- Crosses the rear of a delivery cabin behind each of two goods compartments. One level also carries a circuit board, the other two speakers.
- Datum: the middle of the rail's front face; x across, z up.
- Side frames in front: M4 screws from behind at x = ±170, z = ±28. The frames are 366 mm apart outside.
- Compartment: two 3.5 mm thread-forming screws at x = ±110, z = 0.
- Rear cover, M4 from behind: x = ±140, z = 0; on the upper level also x = ±70, z = 36, next to a stop button that people hit with 100 N.
- Board: four standoffs at x = ±60, z = ±35. Speakers: M3 at x = ±10 and ±86, z = 0.
- Free depth: 10 mm in front, 40 mm behind.
- 4,000 a year.

The blow on the stop button decides the shape. Flat 2 mm sheet, 104 mm high and held 340 mm apart, would give by over 5 mm under 100 N in the middle, and the button would feel dead. Turning 12 mm flanges to the rear along both long edges raises the stiffness more than twentyfold: the rail then gives about 0.24 mm, at 53 MPa. So it is a channel in DC01, laser-cut, bent and zinc plated.

I put the holes for both levels into one part. The few that stay empty cost seconds of laser time, and a second drawing would cost more in stock and mix-ups.

The cover and speaker screws come from behind with no access in front, so their holes take pressed-in nuts, which fit in the 10 mm of free depth. The board's standoffs are pressed in as well. The compartment's screws pass 4.2 mm clearance holes and bite in its plastic bosses. The rail is 360 mm long, 3 mm short of the frames' outside at each end.

The part in FreeCAD (millimetres):

```python
"""Back rail. About the middle of its front face. The lower one carries the door board, the upper one the speakers."""

import FreeCAD as App
import Part
from FreeCAD import Vector

CLEAR = {3: 3.4, 4: 4.5, 5: 5.5, 6: 6.6, 8: 9, 10: 11}  # ISO 273, medium
TAPPING_CLEAR = 4.2
SIDES = (1, -1)
BACK = Vector(0, 1, 0)


def around(dx, dy, x=0, y=0):
    """The four corners dx and dy from a centre."""
    return [(x + i * dx, y + j * dy) for j in (-1, 1) for i in SIDES]


def both(points):
    """Points on the right, then their mirror images on the left."""
    return [(s * x, *rest) for s in SIDES for x, *rest in points]


STANDOFF_D = 4.2
SHEET = 2
FRAME_X = 183
FLANGE_HOLE_X = 170
RAIL_H, RAIL_END_Z, WELL_X, LINER_BOSS_X = 104, 28, 140, 110
RAIL_DEPTH = 12
CABIN_BOARD_HOLES = around(60, 35)
SPEAKER_X = 48
SPEAKER_EAR = 38
STOP_WELLS = both([(70, 36)])
CLINCH_D = {3: 4.2, 4: 5.4}


def upright(points, y):
    return [Vector(x, y, z) for x, z in points]


def pegs(d, points, way, length):
    return [Part.makeCylinder(d / 2, length, p, way) for p in points]


def rounded_bar(length, depth, height, y, r):
    """A bar along x from y back, its two long front edges rounded."""
    bar = Part.makeBox(length, depth, height, Vector(-length / 2, y, -height / 2))
    edges = [e for e in bar.Edges
             if abs(e.CenterOfMass.x) < 1e-6 and abs(e.CenterOfMass.y - y) < 1e-6]
    return bar.makeFillet(r, edges)


SPEAKER_SCREWS = both([(SPEAKER_X + s * SPEAKER_EAR, 0) for s in SIDES])

# A channel of sheet, bent at an inner radius of its thickness
length = 2 * (FRAME_X - 3)
outside = rounded_bar(length, RAIL_DEPTH, RAIL_H, 0, 2 * SHEET)
inside = rounded_bar(length + 2, RAIL_DEPTH, RAIL_H - 2 * SHEET, SHEET, SHEET)
rail = outside.cut(inside)

holes = []
for d, points in ((CLEAR[4], around(FLANGE_HOLE_X, RAIL_END_Z)), (CLINCH_D[4], both([(WELL_X, 0)]) + STOP_WELLS), (TAPPING_CLEAR, both([(LINER_BOSS_X, 0)])),
                  (STANDOFF_D, CABIN_BOARD_HOLES), (CLINCH_D[3], SPEAKER_SCREWS)):
    holes += pegs(d, upright(points, -1), BACK, SHEET + 2)

result = rail.cut(Part.makeCompound(holes))
Part.show(result)
```
